In a ball launcher's chute, 40 mm balls of 2.7 g roll down a bend to two throwing wheels, and this piece must keep each ball on the chute's floor just before the wheels take it, pressing with no more than 0.1 N. Measured from the point between the wheels, y back and z up, the bend's centre is at y 0, z 55.1, and the upper side of a ball on the floor runs at 36.1 mm from it; the chute's roof has a slot 6.2 mm wide from y 6 to 15, and a 5 mm boss with a 1.7 mm pilot for an ST2.2 screw has its top at y 22, z 39.5. Up to 90 balls a minute pass, and 20,000 pieces are made a year.

A force as small as 0.1 N needs a very thin spring: 301 stainless strip, 0.1 mm thick and 5 mm wide, stamped and bent once.

A flat tab, 7.2 mm long with a 2.4 mm hole, lies on the boss. From it the strip turns down 68° at an inside radius of 0.8 mm and hangs 21.3 mm through the slot, sloping the way the balls roll. Its tip ends 37.1 mm from the bend's centre, 1 mm into the ball's way.

The strip stands 37° from the ball's push, so to clear the ball its tip bends aside by 1 / sin 37° = 1.7 mm. That takes 1.7 × 3EI/L³ = 1.7 × 3 × 190,000 × 0.00042 / 21.3³ = 0.04 N across the strip, or 0.04 / sin 37° = 0.07 N on the ball. The stress at the bend is about 0.04 × 21.3 / 0.0083 = 100 MPa, which is low for hard strip.

CAD program (FreeCAD, mm):

```python
"""Ball leaf."""

import FreeCAD as App
import Part
from FreeCAD import Vector
from math import cos, radians, sin

SMALL_CLEAR = 2.5
LEAF_T, LEAF_W, LEAF_BEND, LEAF_ANGLE, LEAF_L, LEAF_TAB = 0.1, 5, 0.8, 68, 21.3, 3.6


def make_ball_leaf():
    """Hangs free, 1 mm into the ball's way: it keeps a passing ball down on the chute's floor as the tyres take it.
    The origin is the middle of the screw hole, on the boss's top: y 22, z 39.5 from the point between the wheels."""
    x = -LEAF_W / 2

    def bend_point(radius, angle):
        a = radians(angle)
        return Vector(x, -LEAF_TAB - radius * sin(a), -LEAF_BEND + radius * cos(a))

    inner = [bend_point(LEAF_BEND, a) for a in (0, LEAF_ANGLE / 2, LEAF_ANGLE)]
    outer = [bend_point(LEAF_BEND + LEAF_T, a) for a in (0, LEAF_ANGLE / 2, LEAF_ANGLE)]
    run = Vector(0, -cos(radians(LEAF_ANGLE)), -sin(radians(LEAF_ANGLE))) * LEAF_L
    tab_bottom = Vector(x, LEAF_TAB, 0)
    tab_top = Vector(x, LEAF_TAB, LEAF_T)

    profile = Part.Wire([
        Part.LineSegment(tab_top, outer[0]).toShape(),
        Part.Arc(*outer).toShape(),
        Part.LineSegment(outer[2], outer[2] + run).toShape(),
        Part.LineSegment(outer[2] + run, inner[2] + run).toShape(),
        Part.LineSegment(inner[2] + run, inner[2]).toShape(),
        Part.Arc(*reversed(inner)).toShape(),
        Part.LineSegment(inner[0], tab_bottom).toShape(),
        Part.LineSegment(tab_bottom, tab_top).toShape(),
    ])
    leaf = Part.Face(profile).extrude(Vector(LEAF_W, 0, 0))
    hole = Part.makeCylinder((SMALL_CLEAR - 0.1) / 2, 2, Vector(0, 0, -1))
    return leaf.cut(hole)


result = make_ball_leaf()
Part.show(result)
```
